- One of two parallel side plates, 4 mm apart, that carry the hand from the wrist to the knuckles in a powered arm support. The finger plate pivots between them.
- Datum: the wrist axis, with x toward the fingers and y toward the back of the hand.
- Wrist: a 6 mm shaft whose 24 mm flange lies on this plate; four M2.5 screws on a 17 mm circle, at 0°, 90°, 180° and 270°, tie flange and both plates together.
- Stop pin: 4 mm, pressed into the other plate, at x 8.3, y −11.9.
- Knuckle pivot: a 6 mm shoulder screw at x 84, y 15. Its M5 thread goes into the other plate.
- Worst wrist torque: 5.3 Nm.
- Low mass, since it hangs at the arm's far end.
- Ten a year.

Alignment matters more here than strength. If the two plates' pivots don't line up, the knuckle binds. So the outline is laser-cut, and the pivots and the stop pin's hole are then drilled through both plates in one jig, which makes them a matched pair. Only the wrist's 6 mm hole is also reamed through both. The other two are drilled small, 4.2 mm at the knuckle and 3.8 mm at the stop pin, and each plate is then finished to its own size: this one is drilled out to 5.8 mm at the knuckle, then reamed to 6 mm there and 4.05 mm at the stop pin, the other tapped M5 and reamed to 3.97 mm for the press fit.

The plate is 3 mm 6061. If it took the whole 5.3 Nm alone, 2.3 Nm would be left at the large hole 47 mm out. The section there is about 27 mm deep less 10 mm of hole, and sees some 7 MPa. That leaves room to lighten it, with two 10 mm holes and ten smaller ones along the middle.

The stop pin's hole is 4.05 mm, a sliding fit, so the pin is supported at both plates but pressed into only one. The screws get 2.9 mm clearance holes.

CAD program (CadQuery, mm):

```python
"""Wrist link."""

import math
import cadquery as cq

CLEAR = {2.5: 2.9, 3: 3.4, 4: 4.5, 5: 5.5, 6: 6.6}
WRIST_SCREWS_R = 8.5
SMALL_PIN_D = 4
WRIST_STOP_R, WRIST_STOP_ANGLE = 14.5, -55
PLATE_T = 3
KNUCKLE = (84, 15)


def polar(r, angle):
    return r * math.cos(math.radians(angle)), r * math.sin(math.radians(angle))


def wrist_screws():
    return [polar(WRIST_SCREWS_R, 90 * k) for k in range(4)]


WRIST_STOP = polar(WRIST_STOP_R, WRIST_STOP_ANGLE)
corners = [(-15, 14, 13), (-15, -17, 15), (20, -19, 30), (62, -13, 60), (94, -17, 8), (94, 25, 9), (75, 25, 9), (74, 9, 3), (22, 15, 40)]
holes = [(6, [(0, 0), KNUCKLE]), (CLEAR[2.5], wrist_screws()), (SMALL_PIN_D + 0.05, [WRIST_STOP]), (10, [(47, -1), (27, -1)]), (4.5, [(87, -9), (82, -2), (74, -3), (65, -3), (57, 3)]), (4, [(58, -7), (36, 7), (36, -9), (18, 8), (21, -12)])]

part = cq.Workplane("XY").polyline([(x, y) for x, y, _ in corners]).close().extrude(PLATE_T)
for x, y, radius in corners:
    part = part.edges(cq.selectors.NearestToPointSelector((x, y, PLATE_T / 2))).fillet(radius)
for d, spots in holes:
    part = part.cut(cq.Workplane("XY").pushPoints(spots).circle(d / 2).extrude(PLATE_T))

result = part
```
